- Bearing of a chain pulley on top of a lifting ram.
- Pulley: 62 mm wide, 41 mm bore. It turns on a fixed pin.
- Pin: 34.92 mm in diameter, between fork cheeks 64 mm apart.
- Grease comes out of the pin at mid-width, through a 4 mm hole across it, at right angles to the load.
- Load: 72 kN, always in the same direction.
- Motion: about two turns for each lift, slow, then two turns back. Twenty lifts a day.
- Indoors, with dust. Greased at service.
- 1,000 a year.

Slow turning under a heavy load, with grease at hand, suits a plain phosphor bronze bush. It is turned from hollow bar, which saves boring out most of the metal.

The bush runs the pulley's full 62 mm. On 35 mm of diameter, less the grease groove, 72 kN gives 72,000 / (35 × 58) = 35 MPa.

The outside is 41.07 mm, a press fit in the 41 mm bore. The inside is turned to 35.07 mm and closes to about 35 mm as the bush goes in, leaving some 0.08 mm on the pin. Both outer edges have a 0.5 mm chamfer to start the press fit.

A groove 4 mm wide and about 1 mm deep runs round the middle of the bore. It lies over the pin's grease hole and carries grease round to the loaded side.

The model, in FreeCAD:

```python
"""Pulley bush."""

import FreeCAD as App
import Part
from FreeCAD import Vector

PULLEY_W = 62
PULLEY_PIN = 35
PULLEY_BUSH = 41
GREASE_GROOVE = (PULLEY_PIN + 2, -2, 2)
PRESS = 0.07


def barrel(d, z0, z1):
    return Part.makeCylinder(d / 2, z1 - z0, Vector(0, 0, z0))


def bush(bore, seat, width):
    body = barrel(seat + PRESS, -width / 2, width / 2)
    rims = [e for e in body.Edges if isinstance(e.Curve, Part.Circle)]
    body = body.makeChamfer(0.5, rims)
    # closes to size as it is pressed in
    return body.cut(barrel(bore + PRESS, -width / 2, width / 2))


sleeve = bush(PULLEY_PIN, PULLEY_BUSH, PULLEY_W).cut(barrel(*GREASE_GROOVE))

result = sleeve
Part.show(result)
```
